Water jets must not get under the cable outlet of a stepper motor (IP65). A seal lies between the outlet and a milled flat on the housing. Datum: the cable's axis on that flat, x across, y up.
- Outlet: 26 mm wide, sealed from y -9.5 to 8.5, corners R1.5. It is hollow, and presses on the seal only with a rim 1.5 mm wide and with a boss 6.6 mm wide round each foot.
- Its two screws, at (±10, 2.5), go into blind holes and clamp on solid feet 1.2 mm high. The feet are 3.9 mm wide, round about the screws, and run out to the sides.
- Housing window for the plugs: 9.2 x 10.8 mm, centred at (0, -1.7).
- Earth lug: 7 mm ring at (7.7, -4.2), which must sit on bare metal.
- The outlet comes off whenever a cable is changed.
- One per motor, 20,000 a year.

A flat shape with no steps can be cut from sheet with a steel-rule die, which is cheap to make. I take NBR, 1.5 mm thick. The outlet's feet stop at 1.2 mm, so the squeeze is 20% however hard the screws are turned.

The outer edge follows the outlet. Notches 4.3 mm wide let the feet through to the metal, and since the screw holes are blind they can stay outside the seal. The rubber runs round inside each notch as a band 2.2 mm wide, the same as along the edges, and still clears the plugs' window by about 1 mm there, and by 0.2 mm along the bottom edge. The outlet does not press on all of this width: it presses on 1.5 mm along the edges, and on (6.6 - 4.3) / 2 = 1.15 mm round the notches.

The earth lug needs its own round cut, 7.5 mm wide, which is 0.25 mm clear of the ring all round. Only 0.05 mm would be too tight: a steel-rule die holds rubber to about ±0.25 mm, so a 7.1 mm cut can come out at 6.85 mm, and the 7 mm ring then sits on rubber and may not earth the motor. The 7.5 mm cut comes out at 7.25 mm or more. It can't grow much further: it leaves 1.55 mm of rubber to the bottom edge and to the side, where the outlet presses on 1.5 mm.

Between this cut and the nearby notch the band narrows to 1.2 mm. That covers the 1.15 mm on which the boss presses only if the die cuts true: if cut and notch both come out 0.25 mm too wide, 1.18 - 0.25 = 0.93 mm of rubber is left there. The 1.15 mm round both notches are the weakest place of the seal and the one to watch in the water test, above all beside the lug.

The part in build123d (millimetres):

```python
"""Motor gasket."""

from types import SimpleNamespace
from build123d import *

GASKET_T = 1.5
OUTLET_W = 26
OUTLET_R = 1.5
OUTLET_SCREW_X = 10
FOOT_NOTCH_W = 4.3
MOTOR_OUTLET = SimpleNamespace(z=52, cable=8, collar=10.5, below=9.5, above=19, sealed=8.5, screw_y=2.5, shelf=-1.3, wall=1.5, flange=(12, 13.4))
GASKET_WEB = 2.2
EARTH_Y = -7.7
EARTH_Z = 47.8
LUG_D = 7


def outlet_screws(outlet):
    return [(side * OUTLET_SCREW_X, outlet.screw_y) for side in (-1, 1)]


def outlet_outline(outlet, top, inset=0):
    with BuildSketch() as outline:
        with Locations((0, (top - outlet.below) / 2)):
            RectangleRounded(OUTLET_W - 2 * inset, top + outlet.below - 2 * inset, max(OUTLET_R - inset, 0.5))
    return outline.sketch


def screw_slots(outlet, width, z=0):
    """A round end about each screw, running out to the outlet's side."""
    with BuildSketch(Plane.XY.offset(z)) as slots:
        with Locations(*[(x * (1 + OUTLET_R / OUTLET_SCREW_X), y) for x, y in outlet_screws(outlet)]):
            SlotCenterToCenter(2 * OUTLET_R, width)
    return slots.sketch


outlet = MOTOR_OUTLET

# notched for the outlet's feet, and clear of the earth lug
outline, window = outlet_outline(outlet, outlet.sealed), outlet_outline(outlet, outlet.sealed, GASKET_WEB)
notches, lands = screw_slots(outlet, FOOT_NOTCH_W), screw_slots(outlet, FOOT_NOTCH_W + 2 * GASKET_WEB)
with BuildSketch() as opening:
    add(window)
    add(lands, mode=Mode.SUBTRACT)
    if outlet is MOTOR_OUTLET:
        with Locations((-EARTH_Y, EARTH_Z - outlet.z)):
            Circle(LUG_D / 2 + 0.25)  # a steel-rule die may cut it 0.25 too narrow
with BuildPart() as piece:
    with BuildSketch():
        add(outline)
        add([opening.sketch, notches], mode=Mode.SUBTRACT)
    extrude(amount=GASKET_T)

result = piece.part
```
